- Anchor for one strap of a drone's rescue parachute. The strap is looped round the middle of the part and pulls straight up.
- Pull: 1,000 N, assumed for the opening shock.
- It lies against the underside of a 3 mm deck plate. Datum: the point of that underside over the part's middle; x along the part.
- The strap rises through a deck opening 40 mm long, centred on the datum.
- Two M4 × 10 screws come down through the deck at x = ±88.
- Frame posts of 9 mm diameter stand at x = ±105, in line with the part.
- Cables run from 18 mm below the deck.
- Two per aircraft, 200 a year.

A straight bar is enough, because the strap pulls it up against the deck and the screws only keep it in place. I saw it from 10 × 16 mm aluminium 6061-T6 and stand it on edge, where the height counts most and still clears the cables.

The hard case is a soft deck that supports only the ends. Over the 196 mm length the middle then bends with 1,000 × 196 / 4 = 49,000 N mm. The section modulus is about 400 mm³ with rounded edges, so the stress is about 120 MPa, roughly half of yield.

Bar of this size is sold with nearly square edges, so I mill the four long ones to a 2 mm radius, so that they do not cut the strap. At 196 mm it ends 2.5 mm short of each post. The two M4 threads are 9 mm deep, and the screws use 7 mm of them. They are made in a jig.

The part in CadQuery (millimetres):

```python
"""Bridle beam. Lies under the deck between two standoffs; a leg of the parachute's bridle is looped round its middle.
The origin is the middle of the bar; the brief's datum, on the deck's underside, is at z = 8."""

import math
import cadquery as cq

PITCH = {2.5: 0.45, 3: 0.5, 4: 0.7, 5: 0.8, 6: 1.0}
DRILL_POINT = 140
BEAM = (196, 10, 16)
BEAM_SCREW_X = 88


def drilled(d, depth):
    """Blind holes that end in the drill's point."""
    point = d / 2 / math.tan(math.radians(DRILL_POINT / 2))
    return (
        cq.Workplane("XZ")
        .polyline([(0, 0), (d / 2, 0), (d / 2, -depth), (0, -depth - point)])
        .close()
        .revolve(360, (0, 0, 0), (0, 1, 0))
    )


def tapped(m, depth):
    """Blind threads, drilled two pitches deeper."""
    thread = cq.Workplane("XY").circle(m / 2).extrude(-depth)
    return thread.union(drilled(m - PITCH[m], depth + 2 * PITCH[m]))


BEAM_EDGE, BEAM_THREAD = 2, 9

part = cq.Workplane("XY").box(*BEAM).edges("|X").fillet(BEAM_EDGE)
for side in (-1, 1):
    part = part.cut(tapped(4, BEAM_THREAD).translate((side * BEAM_SCREW_X, 0, BEAM[2] / 2)))

result = part
```
